A robot's side wall has a slot through which a row of blue LEDs should show as an even band, round the rear corner. Close that slot.

Take the rear corner where the wall's inner faces would meet as datum. The wall is 1.2 mm steel, and its inside corner radius is 33.8 mm. The slot is 30 mm high. It runs 433.8 mm forward from the datum along the side, and 53.8 mm inward along the rear face. The LEDs sit 16 mm apart on a rail, whose face is 15.3 mm inside the side wall; the LEDs stand 2.5 mm off it. They all face the side wall, and the last one sits 49.8 mm forward of the datum.

Nothing may stand out from the wall, and there is no room for screws. People and cartons brush past. Both sides have one: 1,200 a year.

The piece goes behind the wall, so nothing stands out, and it is glued, since screws have no room. It overlaps the slot by 5 mm above, below and at both ends as glue land, which makes it 40 mm high.

Opal acrylic scatters the light of the separate LEDs, and its colour goes right through. At 3 mm it is stiff enough for a passing carton and still leaves about 10 mm in front of the LEDs for their light to spread. How even the band looks is to be tried with the real strip.

Round the corner the band needs LEDs that face the rear wall. Those in the brief end before the corner and shine sideways from 12.8 mm inside the side wall, so with them alone the last 41 mm of the slot on the rear face get no direct light. The rail's designer is therefore asked to carry the rail and its LEDs on round the corner, with the rail's face 15.3 mm inside the rear wall, to the slot's end 53.8 mm from the datum. With the rail bent to 18.5 mm outside, the diffuser's 30.8 mm inside leaves the LEDs the same gap of about 10 mm all the way round. But in the bend they fan out: 16 mm apart on the rail would be 27 mm at the diffuser, and the corner would get about 40% less light. There they should sit 10 mm apart, which makes 17 mm at the diffuser; on the straight runs they stay 16 mm apart.

It is laser cut as a flat strip and bent once, hot over a form, to 30.8 mm inside. The outside then lies against the wall's 33.8 mm corner. One continuous strip avoids a dark joint at the corner. A strip with a single bend needs no mould at this volume.

CAD program (CadQuery, mm):

```python
"""Light diffuser. The origin is the robot's middle, at half the slot's height; the front is -y. The brief's datum corner lies at x = 248.8, y = 353.8."""

import cadquery as cq

WIDTH, LENGTH, CORNER_R = 500, 710, 35
SKIN = 1.2
LIGHT_H = 30
LIGHT_START_Y = -80
LIGHT_END_X = 195  # where the band ends on the rear wall
DIFFUSER_T = 3
LAP = 5
INSIDE_X, INSIDE_Y = WIDTH / 2 - SKIN, LENGTH / 2 - SKIN

bend_r = CORNER_R - SKIN  # outside radius of the fold
bend_x, bend_y = INSIDE_X - bend_r, INSIDE_Y - bend_r

diffuser = (
    cq.Workplane("XY")
    .moveTo(INSIDE_X, LIGHT_START_Y - LAP)
    .lineTo(INSIDE_X, bend_y)
    .tangentArcPoint((bend_x, INSIDE_Y), relative=False)
    .lineTo(LIGHT_END_X - LAP, INSIDE_Y)
    .lineTo(LIGHT_END_X - LAP, INSIDE_Y - DIFFUSER_T)
    .lineTo(bend_x, INSIDE_Y - DIFFUSER_T)
    .tangentArcPoint((INSIDE_X - DIFFUSER_T, bend_y), relative=False)
    .lineTo(INSIDE_X - DIFFUSER_T, LIGHT_START_Y - LAP)
    .close()
    .extrude(LIGHT_H / 2 + LAP, both=True)
)

result = diffuser
```
